This part closes the housing on the back of a right hand in a motion capture glove, and carries the wrist coupling. Datum: x to the fingers, y to the thumb, z out of the hand; mm.

- Base rim: z −1.8, stepping up to 2.3 beyond x 79.5; x −1.5 to 101.5, about 87 wide.
- Base posts with M2 inserts at (17.5, 34), (9, −32), (75, 34), (73.5, −25.5); each has a recess 4.9 across, 1.5 deep.
- Wrist turret at (11, −3): 10 mm spigot, two bearings 10 × 15 × 4, turning 30° each way. Its peg, 48° wide toward −y at radius 7.8 to 10.4, reaches 1.7 into this part. Tug: 20 N along y at a linkage's far end, up to 112 from a hinge that stands 11.5 above the face.
- Push button, 12 mm thread, at (11.5, 18).
- Circuit board: x 30 to 60, y −19 to 37; parts and wires up to z 11. USB-C socket at x 53.5, facing +y. Beside it, at x 46, z 4.2, a light guide 2 across and 2 long is glued into this part.
- Sensor boards, backs at z 2.3: (88.5, 31.5), (94.5, 8.5), (91, −14.5); at z −1.8: (75, −38). Each is pressed by a 1.6 foam dot, squeezed 0.4. A socket 0.9 high on each back sends its lead off at 204°, 174°, 164° and 149° from x, in that order.
- 150 a year.

A curved shell with a box, bosses and recesses, at 150 a year, doesn't pay for a mould. I sinter it in PA12 and cut only the bearing seats.

The shell is 2.4 mm thick with its crown at z 4.8. Over the board a box with 1.8 mm walls rises to z 13, which leaves room up to 11.2. The wall in front of the USB-C socket has a slot open at the bottom, so the cover drops straight down over the socket.

The turret's boss is 19 mm across and 9.8 mm deep. A 15.05 mm seat is cut from each face, with a 1.8 mm shoulder between, so the bearings stand as far apart as the depth allows. The peg runs in a recess of 108°: its own 48° plus 30° each way. The shell is thickened under it.

Four bosses reach 1.2 mm into the base's recesses and locate the cover; M2 screws only clamp. Over each sensor board a pocket 1.2 mm deep squeezes the 1.6 mm dot by 0.4 mm.

The model, in CadQuery:

```python
"""Housing cover right."""

import math
import cadquery as cq

BOSS_R = 7
GLUE_GAP = 0.05
PLAY = 0.3
LEAD_IN = 0.3
ENCODER_Z = 7.2
ENCODER_T = 0.8
ENCODER_TURN = 26
DOT_T = 1.6
DOT_SQUEEZE = 0.4
BLOCK_Z = ENCODER_Z + ENCODER_T
ROOF_Z = BLOCK_Z + DOT_T - DOT_SQUEEZE
DECK_Z = -5.3
SPIGOT_TOP_Z = 4.5
THIN_SEAT_D = 15
THIN_W = 4
THIN_SHOULDER_D = 13.8
THIN_BORE_D = THIN_SEAT_D + GLUE_GAP
PEG_R = (7.8, 10.4)
PEG_H = 2.2
TURRET_PEG = (246, 294)
SWIVEL_RANGE = (-30, 30)
WRIST_X, TOP_Z, SPLIT_Z, HOUSING_WALL, SHOULDER_FILLET, WRIST_END_R = -1.5, 4.8, -1.8, 2.4, 3.5, 2
WRIST_LINE, SKIRT_CORNER_R = [(30, 56), (3.5, 42), (WRIST_X, 8), (WRIST_X, -50)], 4
STATIONS = [(WRIST_X - 1, -41.5, 41.8), (50, -43, 48.5), (104, -42, 46.5)]  # x, and both skirts' y at SKIRT_Z
SKIRT_Z, THUMB_LEAN, LITTLE_LEAN, CROWN_Y, LITTLE_TOP_Z = -22, 8.5, 5, 22, 1.6
KNUCKLE_LINE = [(60, -52), (91.5, -42), (91.5, -20), (96.5, -16), (96.5, 0), (93.5, 4), (93.5, 19), (88, 21), (79, 23), (77.5, 26), (77.5, 38), (80, 41), (80, 47.5), (50, 56)]
KNUCKLE_Z, SEAM_STEP = -5.7, (79.5, 25)  # the spread pivots of the three long fingers, and the corner from which the seam lies above them
FINGERS = {"index": (88.5, -31.5, KNUCKLE_Z, 130), "middle": (94.5, -8.5, KNUCKLE_Z, 160),
           "ring": (91, 14.5, KNUCKLE_Z, 170), "little": (75, 38, SPLIT_Z - BLOCK_Z, 185)}  # spread axis, turn of its encoder
POD_R = 8.6
POD_TAIL = 11.2
POD_TAIL_W = 6
POD_ROOM_R, POD_ROOM_L = 4.4, 14  # the cover's recess over it
BOX_X, BOX_Y, BOX_TOP, BOX_CORNER, BOX_EDGE, BOX_WALL = (22.5, 70), (-40.5, 22), 13, 2.5, 1.5, 1.8
PORT_X, PORT_Z, PORT_FLOOR_Y, PORT_WALL = (43.5, 66), (0.6, 7.9), -38.2, 1
USB_X = 53.5
USB_W = 9.6
USB_TOP = 6.2
LAMP_X = 46
LAMP_Z = 4.2
GUIDE_D = 2
COVER_SCREWS, COVER_SEAT_Z, POST_D = [(17.5, -34), (9, 32), (75, -34), (73.5, 25.5)], 1.2, 7
M2_CLEAR_D = 2.4
M2_BORE_D = 4.3
COVER_SCREW_L = 8
PILOT_D, PILOT_L = 4.6, 1.5  # each of the cover's bosses pilots in its post
BOARD_Z = 1.6
BUTTON_AT, BUTTON_D, BUTTON_BOSS_D, BUTTON_Z, BUTTON_PANEL_Z = (11.5, -18), 12, 16, 6, TOP_Z - HOUSING_WALL
TURRET_AT = (11, 3)
TURRET_BOSS_R = 9.5


def polar(radius, angle):
    return (radius * math.cos(math.radians(angle)), radius * math.sin(math.radians(angle)))


def middle(span):
    return (span[0] + span[1]) / 2


def width(span):
    return span[1] - span[0]


def nearest(shapes, point):
    target = cq.Vertex.makeVertex(*point)
    return min(shapes, key=lambda shape: shape.distance(target))


def sector(radius, start, end, z, height):
    return (
        cq.Workplane("XY", origin=(0, 0, z))
        .moveTo(0, 0)
        .lineTo(*polar(radius, start))
        .threePointArc(polar(radius, (start + end) / 2), polar(radius, end))
        .close()
        .extrude(height)
    )


def swivel_room(start, end, top):
    """What the fixed piece of a swivel gives up: a seat each side of a shoulder, and the recess whose ends stop the peg."""
    seat, shoulder, lower, upper = THIN_BORE_D / 2, THIN_SHOULDER_D / 2, DECK_Z + THIN_W, SPIGOT_TOP_Z - THIN_W
    return (
        cq.Workplane("XZ")
        .polyline([(0, top), (seat + LEAD_IN, top), (seat, top - LEAD_IN), (seat, upper), (shoulder, upper), (shoulder, lower), (seat, lower), (seat, DECK_Z + LEAD_IN), (seat + LEAD_IN, DECK_Z), (0, DECK_Z)])
        .close()
        .revolve(360, (0, 0, 0), (0, 1, 0))
        .union(sector(PEG_R[1] + PLAY, start, end, DECK_Z, PEG_H))
    )


TURRET_CELL = cq.Location((*TURRET_AT, TOP_Z + DECK_Z), (180, 0, 0))  # z into the housing


def spread_cell(x, y, z, turn):
    """A workplane on a spread axis, with x along the encoder."""
    return cq.Workplane("XY", origin=(x, y, z)).transformed(rotate=(0, 0, turn + ENCODER_TURN))


def back_section(x, thumb, little, inset):
    def lean(y, angle, z):
        return (x, y + math.tan(math.radians(angle)) * (z - SKIRT_Z), z)

    thumb, little = thumb + inset, little - inset
    corners = [lean(thumb, THUMB_LEAN, TOP_Z - inset), (x, CROWN_Y, TOP_Z - inset), lean(little, -LITTLE_LEAN, LITTLE_TOP_Z - inset)]
    points = [lean(little, -LITTLE_LEAN, -35), *corners[::-1], lean(thumb, THUMB_LEAN, -35)]
    face = cq.Face.makeFromWires(cq.Wire.makePolygon([cq.Vector(*p) for p in points], close=True))
    for corner, radius in zip(corners, (SHOULDER_FILLET, 50, SHOULDER_FILLET)):
        face = face.fillet2D(radius - inset, [nearest(face.Vertices(), corner)])
    return face.outerWire()


def pod(cell, play, height):
    """The solid round a spread pivot."""
    tail = POD_TAIL + play
    return (
        cell.circle(POD_R + play).extrude(height)
        .union(cell.moveTo(tail / 2, 0).rect(tail, POD_TAIL_W + 2 * play).extrude(height))
    )


def under_seam(play):
    """What falls to the base: the seam steps up at the knuckles."""
    part = cq.Workplane("XY", origin=(middle(BOX_X), 0, SPLIT_Z - 50)).box(200, 200, 50, centered=(True, True, False))
    part = part.union(
        cq.Workplane("XY", origin=(SEAM_STEP[0] - play, SEAM_STEP[1] - 100, KNUCKLE_Z)).box(50, 100, BLOCK_Z, centered=False)
    )
    for x, y, z, turn in FINGERS.values():
        part = part.union(pod(spread_cell(x, y, z, turn), play, BLOCK_Z))
    return part


def skin(inset=0):
    """The housing's outside, or the room within it."""
    outline = cq.Workplane("XY", origin=(0, 0, -40)).polyline(KNUCKLE_LINE + WRIST_LINE).close()
    if inset:
        plan = outline.offset2D(-inset, "arc").extrude(50)
        for x, y, z, turn in FINGERS.values():
            plan = plan.cut(pod(spread_cell(x, y, -40, turn), 0, 50))
    else:
        corners = [KNUCKLE_LINE[1], KNUCKLE_LINE[-2], *WRIST_LINE[1:3]]
        plan = (
            outline.extrude(50)
            .edges("|Z")
            .filter(lambda e: (round(e.Center().x, 3), round(e.Center().y, 3)) in corners)
            .fillet(SKIRT_CORNER_R)
            .union(
                cq.Workplane("XY", origin=(0, 0, -40))
                .pushPoints([(x, y) for x, y, z, turn in FINGERS.values()])
                .circle(BOSS_R)
                .extrude(50)
            )
        )
    back = cq.Solid.makeLoft([back_section(*station, inset) for station in STATIONS])
    part = cq.Workplane(obj=back).intersect(plan)
    if not inset:  # the blend across the wrist end
        part = part.newObject([nearest(part.edges().vals(), (WRIST_X, 0, TOP_Z))]).fillet(WRIST_END_R)
    return part


def box_block(inset, height):
    return (
        cq.Workplane("XY", origin=(middle(BOX_X), middle(BOX_Y), SPLIT_Z))
        .rect(width(BOX_X) - 2 * inset, width(BOX_Y) - 2 * inset)
        .extrude(height)
        .edges("|Z")
        .fillet(BOX_CORNER - inset)
    )


def make_housing_cover_left():
    part = box_block(0, BOX_TOP - SPLIT_Z).faces(">Z").edges().fillet(BOX_EDGE)
    part = part.union(skin()).cut(under_seam(PLAY)).cut(skin(HOUSING_WALL))
    part = part.cut(box_block(BOX_WALL, BOX_TOP - BOX_WALL - SPLIT_Z))

    # the port's back wall
    part = part.union(
        cq.Workplane("XY", origin=(middle(PORT_X), BOX_Y[0] + 1, BOARD_Z - 2))
        .box(width(PORT_X) + 2, PORT_FLOOR_Y + PORT_WALL - BOX_Y[0] - 1, BOX_TOP - BOARD_Z + 1, centered=(True, False, False))
    )
    part = part.cut(
        cq.Workplane("XZ", origin=(middle(PORT_X), PORT_FLOOR_Y, middle(PORT_Z)))
        .rect(width(PORT_X), width(PORT_Z))
        .extrude(5)
        .edges("|Y")
        .fillet(1)
    )
    part = part.cut(
        cq.Workplane("XY", origin=(USB_X, PORT_FLOOR_Y, USB_TOP - 8)).box(USB_W, 2, 8, centered=(True, False, False))
    )
    part = part.cut(
        cq.Workplane("XZ", origin=(LAMP_X, PORT_FLOOR_Y, LAMP_Z)).circle((GUIDE_D + PLAY) / 2).extrude(2, both=True)
    )

    button = cq.Workplane("XY", origin=(*BUTTON_AT, BUTTON_PANEL_Z))
    part = part.union(button.circle(BUTTON_BOSS_D / 2).extrude(BUTTON_Z - BUTTON_PANEL_Z))
    part = part.cut(button.circle(BUTTON_D / 2 + PLAY).extrude(BUTTON_Z))

    swing = [face + limit for face, limit in zip(TURRET_PEG, SWIVEL_RANGE)]
    stop = sector(PEG_R[1] + 2, swing[0] - 15, swing[1] + 15, DECK_Z + 1, PEG_H + 0.5)
    boss = cq.Workplane("XY", origin=(0, 0, DECK_Z + 1)).circle(TURRET_BOSS_R).extrude(SPIGOT_TOP_Z - DECK_Z - 1)
    part = part.union(stop.val().moved(TURRET_CELL)).union(boss.val().moved(TURRET_CELL))
    part = part.cut(swivel_room(*swing, SPIGOT_TOP_Z).val().moved(TURRET_CELL))

    screws = cq.Workplane("XY", origin=(0, 0, SPLIT_Z)).pushPoints(COVER_SCREWS)
    part = part.union(screws.circle(POST_D / 2).extrude(TOP_Z - HOUSING_WALL - SPLIT_Z + 0.1))
    part = part.union(screws.circle(PILOT_D / 2).extrude(PILOT_L - PLAY, both=True))
    part = part.cut(screws.circle(M2_CLEAR_D / 2).extrude(COVER_SCREW_L, both=True))
    part = part.cut(
        cq.Workplane("XY", origin=(0, 0, COVER_SEAT_Z)).pushPoints(COVER_SCREWS).circle(M2_BORE_D / 2).extrude(10)
    )

    for x, y, z, turn in FINGERS.values():  # over each encoder board, for its foam dot, socket and lead
        part = part.cut(
            spread_cell(x, y, z + BLOCK_Z, turn)
            .moveTo(0, POD_ROOM_R)
            .threePointArc((-POD_ROOM_R, 0), (0, -POD_ROOM_R))
            .lineTo(POD_ROOM_L, -POD_ROOM_R)
            .lineTo(POD_ROOM_L, POD_ROOM_R)
            .close()
            .extrude(ROOF_Z - BLOCK_Z)
        )
    return part


piece = make_housing_cover_left()

result = piece.mirror("XZ")
```
